This cover closes a pool robot's tray, shows the filter inside, and carries the handle and a 1 kg housing, in sun and chlorinated water; 50,000 a year. From the tray's centre and rim, an oval of 249 x 330 mm with a 2.5 mm lip set in by 2.8 mm, the handle's feet (17 x 46 mm, screws 79.5 mm to each side, 100 N each) stand 34 mm up, a pod's oval foot of 136 x 206 mm sits 17 mm up with five screws from below at (±48, ±80) and (0, -94), and the housing hangs 11.5 mm up from four screws at (±76, ±32). On each side a latch turns about an axis 123.8 mm out and 28 mm down and pulls with 100 N through two hooks of 31.5 mm radius, 16 to 25 mm from the middle, while the filter frame's rim, 4.2 mm up, and the sponge's top, 6.1 mm up, must be held down.

Seeing the filter calls for a clear plastic, and the latches for a tough one, so I mould it in tinted polycarbonate, UV-stabilised for the sun, against polished steel. The deck is 3.5 mm thick and the band round the tray's lip 2.4 mm.

Each latch grips a ledge 48 mm long that stands 6.5 mm out. Its top is an arc about the latch's axis, so the pull can't turn the latch. With 50 N on 8 mm of ledge under each hook it bends at about 14 MPa. A small ridge gives the latch something to click over, and a scoop above makes room for the fingers.

Inside, eighteen radial ribs stiffen the deck and end 0.3 mm above the level of the sponge's top. Eleven short fins do the same along its inner edge, which the ribs don't reach. Fourteen small pads end 0.15 mm above the filter frame's rim and keep it down.

The pod sits on a sunk ledge, with cups for its screws. Pedestals carry the handle, and a 5 mm hole in each lets trapped air out. Everything draws in one line, without slides.

The model, in build123d:

```python
"""Shell. z = 0 is the pool floor, so the tray's rim lies at z = 62; the nose points to -y."""

import math
from functools import cache
from build123d import *

CUT, KEEP = Mode.SUBTRACT, Mode.INTERSECT
SIDES = (1, -1)
ENDS = (0, 180)  # nose and tail, right and left: the same feature turned about z
DRAFT = 0.7
INSIDE_R = 0.5
BOSS_D, PILOT_D, CLEAR_D = 6.5, 2.4, 3.4  # for 2.9 tapping screws
RIM_PLAN = (124.5, 165, 127, 24, 1400)
RIM_Z = 62
LATCH_X = 123.8
LATCH_Z = 34
CATCH_X = 131
CATCH_R = 31.4
CATCH_HALF = 24
TONGUE_X = 125.6
TONGUE_Z = 66.6
TONGUE_TIP_Y = 13.5
NIB_DROP = 1
CLICK = 0.65
CLICK_RAMP = 40
SHELL_WALL, BAND_WALL, BAND_Z, BAND_RISE, BAND_SPAN = 3.5, 2.4, 67.5, 11, 95
CREASE_PLAN, CREASE_Z, CREASE_RISE, DECK_SPAN = (116, 156, 104, 96, 220), 72.5, 8, 130
DECK_ROWS = (  # height, rise, plan, and how far the underside lies in from it
    (73.5, 8, (115.2, 155.2, 103, 95, 219), 1.2),
    (77.3, 6, (108, 143, 98, 84, 200), 0.8),
    (81.7, 4, (100, 126, 96, 70, 190), 1),
    (86, 3, (94, 110, 95, 57, 175), 1.5),
    (92, 1.5, (90, 98, 94, 50, 165), 2.2),
    (100, 0, (86.5, 88, 91, 46, 160), 2.6),
)
COLLAR_Z = 82.5
FOOT_Z = 96
FOOT_HALF = 23
FOOT_OUT = 88
COLLAR_RUN = ((33, 90), (55, 86), (100, COLLAR_Z))  # y, z of the collar's fall from each handle foot
OPENING_PLAN, THROAT_PLAN, LEDGE_Z, LEDGE_T = (68.7, 104, 104, 29, 900), (64.6, 78, 100, 27, 900), 79, 2.5
SHELL_RIBS = (((35.5, 164), (30, 112)), ((73, 146), (59, 97)), ((104, 119), (91, 72)), ((126, 31), (104, 31)))
RIB_Z, RIB_T = 68.4, 1.6
FIN_L, SIDE_FIN_X, SIDE_FIN_YS, TAIL_FIN_XS, TAIL_FIN_Y = 14, 91, (18, 54), (-30, 0, 30), 94  # they keep the sponge's inner edge in its fence against the flow
FRAME_PADS = ((18, 160.5), (88.5, 124.8), (120.5, 45))  # they hold the filter frame down
NOSE_PAD_Y, NOSE_PAD_W, NOSE_PAD_L = 159, 4.6, 3
SCOOP_X, SCOOP_HALF, SCOOP_Z = 118.5, 20, 72.5
CAP_SCREW_X, CAP_SCREW_Y, CAP_NOSE_SCREW_Y, CUP_Z, CUP_FLOOR = 48, 80, -94, 69, 2
EAR_X, EAR_Y = 76, 32
RELIEF_L, RELIEF_W, RELIEF_DEEP = 2.5, 7, 0.7  # under each handle foot
FOOT_VENT_AT, VENT_D = (76, 10), 5  # lets the air out of the collar as the robot sinks
HANDLE_WALL = 3
HANDLE_SCREW_X = 79.5
SPLIT_Z = 70
BOX_WALL = 3.5
PLATE_Z = SPLIT_Z + BOX_WALL
FRAME_RIM_Z = 66.2


def tan(degrees):
    return math.tan(math.radians(degrees))


def turned(x, y, degrees):
    c, s = math.cos(math.radians(degrees)), math.sin(math.radians(degrees))
    return x * c - y * s, x * s + y * c


def both_ends(*shapes):
    return [Rot(0, 0, turn) * shape for turn in ENDS for shape in shapes]


def oval_arcs(plan, z, inset):
    half_x, half_y, end, corner, side = (size - inset for size in plan)
    end_at, side_at = Vector(0, half_y - end), Vector(half_x - side, 0)
    span = side_at - end_at
    along = ((end - corner) ** 2 - (side - corner) ** 2 + span.length**2) / (2 * span.length)
    way = span.normalized()
    centre = end_at + way * along + Vector(-way.Y, way.X) * math.sqrt((end - corner) ** 2 - along**2) * (1 if way.X - way.Y > 0 else -1)
    to_end, to_side = (centre - end_at).normalized(), (centre - side_at).normalized()
    a, b, c = (centre + v * corner for v in (to_side, (to_side + to_end).normalized(), to_end))
    half = [((a.X, -a.Y), (half_x, 0), (a.X, a.Y)), ((a.X, a.Y), (b.X, b.Y), (c.X, c.Y)), ((c.X, c.Y), (0, half_y), (-c.X, c.Y)), ((-c.X, c.Y), (-b.X, b.Y), (-a.X, a.Y))]
    return [Edge.make_three_point_arc(*((s * x, s * y, z) for x, y in arc)) for s in SIDES for arc in half]


def oval(plan, z, inset=0):
    """A level face of eight tangent arcs."""
    return Face(Wire(oval_arcs(plan, z, inset)))


def arched(plan, z, inset=0, rise=0, span=1):
    """An oval's outline that arches up toward y = 0. All are divided by the same rays, so their lofts don't twist."""
    outline = Wire(oval_arcs(plan, 0, inset))

    def point(angle):
        p = outline.closest_points(Edge.make_line((0, 0), turned(300, 0, angle)))[0]
        return Vector(p.X, p.Y, z + rise * math.cos(math.pi / 2 * min(abs(p.Y) / span, 1)) ** 2)

    def curve(start, end):
        angles = list(range(start, end + 1, 5))
        return Edge.make_spline([point(a) for a in angles], [point(a + 0.5) - point(a - 0.5) for a in (start, end)], parameters=angles, scale=False)

    return Wire([curve(*ends) for ends in ((-30, 30), (30, 150), (150, 210), (210, 330))])


def rounded(plan, z, inset=0):
    """A level rectangle from its half sizes and corner radius."""
    half_x, half_y, radius = (size - inset for size in plan)
    face = Face.make_rect(2 * half_x, 2 * half_y, Plane.XY.offset(z))
    return face.fillet_2d(radius, face.vertices()) if plan[2] else face


def skin(*faces, smooth=False):
    return Solid.make_loft([face.outer_wire() for face in faces], ruled=not smooth)


def block(x, y, wide, long, root, tip, radius=0, draft=DRAFT, turn=0):
    """A rib, pad or pocket that has its size at the height root and narrows toward tip."""
    plan = (wide / 2, long / 2, radius)
    return Pos(x, y) * Rot(0, 0, turn) * skin(rounded(plan, root), rounded(plan, tip, abs(tip - root) * tan(draft)))


def post(x, y, d, root, tip, draft=DRAFT):
    """A boss or cored hole that has its diameter at the height root and narrows toward tip."""
    high, plane = abs(tip - root), Plane((x, y, root), x_dir=(1, 0, 0), z_dir=(0, 0, tip - root))
    return Solid.make_cone(d / 2, d / 2 - high * tan(draft), high, plane) if draft else Solid.make_cylinder(d / 2, high, plane)


def pilot(x, y, mouth, floor):
    """The cored hole that a tapping screw cuts its thread in."""
    return post(x, y, PILOT_D + 0.1, mouth, floor, 0.55)


def level(shape, z):
    """The edges that lie at one height."""
    return shape.edges().filter_by(lambda e: all(abs((e @ t).Z - z) < 0.01 for t in (0, 0.5, 1)))


def roots(part, z):
    """The edges round all that stands on a level face."""
    return [edge for face in part.faces() if len(level(face, z)) == len(face.edges()) for wire in face.inner_wires() for edge in wire.edges()]


def coved(solid, z, radius):
    """A room or a form with its edges at one height rounded."""
    return solid.fillet(radius, level(solid, z))


def rib(a, b, thick, root, tip):
    run = Vector(*b) - Vector(*a)
    return block((a[0] + b[0]) / 2, (a[1] + b[1]) / 2, run.length, thick, root, tip, turn=math.degrees(math.atan2(run.Y, run.X)))


@cache
def shell_form(depth):
    """The shell's outer form, or the same at a depth under its skin."""
    share = depth / SHELL_WALL
    band = BAND_WALL * share
    deck = [arched(plan, z - depth, inset * share, rise, DECK_SPAN) for z, rise, plan, inset in DECK_ROWS]
    rim = [
        arched(RIM_PLAN, RIM_Z - share, band),
        arched(RIM_PLAN, BAND_Z - 0.8 * share, band + 0.2, BAND_RISE - 1.8 * share, BAND_SPAN),
        arched(CREASE_PLAN, CREASE_Z - 3 * share, 1.2 * share, CREASE_RISE, DECK_SPAN),
        deck[0],
    ]
    with BuildPart() as form:
        add(Solid(Shell([Face(rim[0]), *Shell.make_loft(rim, ruled=True).faces(), *Shell.make_loft(deck).faces(), Face(deck[-1])])))
        with BuildSketch(Plane.YZ):
            with BuildLine():
                run = [(FOOT_HALF - 0.5 * depth, FOOT_Z - depth), *((y - 0.3 * depth, z - depth) for y, z in COLLAR_RUN)]
                for s in SIDES:
                    Spline(*((s * y, z) for y, z in run), tangents=((s, -1), (s, 0)))
                    Polyline((s * run[-1][0], run[-1][1]), (s * 170, run[-1][1]), (s * 170, RIM_Z - 2), (0, RIM_Z - 2))
                Line((-run[0][0], run[0][1]), run[0])
            make_face()
        extrude(amount=140, both=True, mode=KEEP)
    return form.part


def opening(inset, low):
    return skin(oval(OPENING_PLAN, low, inset), oval(OPENING_PLAN, FOOT_Z + 2, inset - 0.3))


def under_deck(shapes):
    """Ribs and bosses, trimmed inside the shell's wall."""
    with BuildPart() as trimmed:
        add(shapes)
        add(shell_form(SHELL_WALL / 2), mode=KEEP)
    return trimmed.part


CAP_SCREWS = [(s * CAP_SCREW_X, t * CAP_SCREW_Y) for s in SIDES for t in SIDES] + [(0, CAP_NOSE_SCREW_Y)]
EARS = [(s * EAR_X, t * EAR_Y) for s in SIDES for t in SIDES]


def catch():
    """The ledge that the latch hooks on, and the ridge that its tongue clicks over."""
    x, low = RIM_PLAN[0] - 1.2, TONGUE_Z - NIB_DROP
    with BuildPart() as ledge:
        with BuildSketch(Plane.XZ):
            Polygon((x, RIM_Z), (CATCH_X, RIM_Z), (CATCH_X - 0.1, TONGUE_Z), (x, TONGUE_Z), align=None)
            with Locations((LATCH_X, LATCH_Z)):
                Circle(CATCH_R, mode=KEEP)
        extrude(amount=CATCH_HALF + 1, both=True)
        add(block(x, 0, 40, 2 * CATCH_HALF, RIM_Z, BAND_Z), mode=KEEP)
        with BuildSketch(Plane.XZ):
            with Locations((TONGUE_X + 1.05, low)):
                run = 1 / tan(CLICK_RAMP)
                Polygon((-0.6 * run, -0.6), (3.8, -1.1), (CLICK * run + 0.4, CLICK), (CLICK * run, CLICK), align=None)
        extrude(amount=TONGUE_TIP_Y + 0.5, both=True)
    return ledge.part


@cache
def make_shell():
    ledge = LEDGE_Z - LEDGE_T
    with BuildPart() as room:
        add(shell_form(SHELL_WALL))
        band = room.edges().filter_by(lambda e: abs(e.center().Y) > CREASE_PLAN[1] or abs(e.center().X) > CREASE_PLAN[0])
        fillet(band.filter_by(lambda e: e.center().Z > RIM_Z and e.length > BAND_SPAN), INSIDE_R * BAND_WALL)
        fillet(level(room, FOOT_Z - SHELL_WALL), INSIDE_R * SHELL_WALL)
        add(both_ends(coved(block(SCOOP_X + 5, 0, 15, 2 * SCOOP_HALF + 5, COLLAR_Z, SCOOP_Z - 2.6, 3), SCOOP_Z - 2.6, 2.5)), mode=CUT)  # behind the finger scoops
        fillet(room.edges(Select.NEW), INSIDE_R * BAND_WALL)
        add(skin(oval(OPENING_PLAN, ledge, -SHELL_WALL + 0.4), oval(OPENING_PLAN, FOOT_Z, -SHELL_WALL + 0.1)), mode=CUT)  # the collar
        fillet(room.edges(Select.NEW), INSIDE_R * SHELL_WALL)
    with BuildPart() as shell:
        add(shell_form(0))
        add(room.part, mode=CUT)
        inside = [rib((s * a[0], t * a[1]), (s * b[0], t * b[1]), RIB_T + 0.3, COLLAR_Z + 6, RIB_Z) for a, b in SHELL_RIBS for s in SIDES for t in SIDES]
        inside += both_ends(block(0, 160, RIB_T + 0.2, 12, COLLAR_Z, RIB_Z), block(0, NOSE_PAD_Y, NOSE_PAD_W, NOSE_PAD_L, BAND_Z + 5, FRAME_RIM_Z + 0.15))
        inside += [block(s * x, t * y, 2.2, 6, COLLAR_Z, FRAME_RIM_Z + 0.15, turn=-s * t * math.degrees(math.atan2(x, y - RIM_PLAN[1] + RIM_PLAN[2]))) for x, y in FRAME_PADS for s in SIDES for t in SIDES]
        inside += [block(s * SIDE_FIN_X, t * y, RIB_T + 0.3, FIN_L, COLLAR_Z + 6, RIB_Z) for y in SIDE_FIN_YS for s in SIDES for t in SIDES]
        inside += [post(x, y, BOSS_D + 0.6, FOOT_Z, PLATE_Z) for x, y in EARS]
        inside += [rib((x, y), (math.copysign(OPENING_PLAN[0], x), y), 2, FOOT_Z, ledge) for x, y in EARS]
        add(under_deck(inside))
        # The pod's seat, and the cups for its screws
        add(coved(opening(0, LEDGE_Z), LEDGE_Z, INSIDE_R * LEDGE_T), mode=CUT)
        add([post(x, y, BOSS_D + 4.8, ledge + 1, CUP_Z) for x, y in CAP_SCREWS])
        fillet(roots(shell, ledge), INSIDE_R * LEDGE_T)
        add(skin(oval(THROAT_PLAN, ledge - 1), oval(THROAT_PLAN, LEDGE_Z + 1, -0.1)), mode=CUT)
        add([post(x, y, BOSS_D + 0.5, LEDGE_Z, CUP_Z + CUP_FLOOR) for x, y in CAP_SCREWS], mode=CUT)
        add([post(x, y, CLEAR_D, CUP_Z, LEDGE_Z, 0) for x, y in CAP_SCREWS], mode=CUT)
        add([pilot(x, y, PLATE_Z, PLATE_Z + 13.5) for x, y in EARS], mode=CUT)
        # The sponge's fins under the tail of the seat
        add([block(x, TAIL_FIN_Y, RIB_T, FIN_L, ledge + 1, RIB_Z) for x in TAIL_FIN_XS])
        # Handle feet: a screw hole, a vent, two locating pegs, and a relief for the gate's stub
        add(both_ends(block(FOOT_OUT, 0, 2 * RELIEF_L, RELIEF_W, FOOT_Z - RELIEF_DEEP, FOOT_Z + 1, 1, -3)), mode=CUT)
        add(both_ends(post(HANDLE_SCREW_X, 0, CLEAR_D, FOOT_Z - 4, FOOT_Z, 0), post(*FOOT_VENT_AT, VENT_D, FOOT_Z - 4, FOOT_Z, 0)), mode=CUT)
        add(both_ends(*(post(HANDLE_SCREW_X - 3, s * (FOOT_HALF - HANDLE_WALL - 2.1), 3.2, FOOT_Z - 1, FOOT_Z + 2.5) for s in SIDES)))
        # Finger scoops and catches for the latches
        add(both_ends(coved(block(SCOOP_X + 10, 0, 20, 2 * SCOOP_HALF, SCOOP_Z, COLLAR_Z, 2, -4), SCOOP_Z, INSIDE_R * BAND_WALL)), mode=CUT)
        add(both_ends(catch()))
    return shell.part


result = make_shell()
```
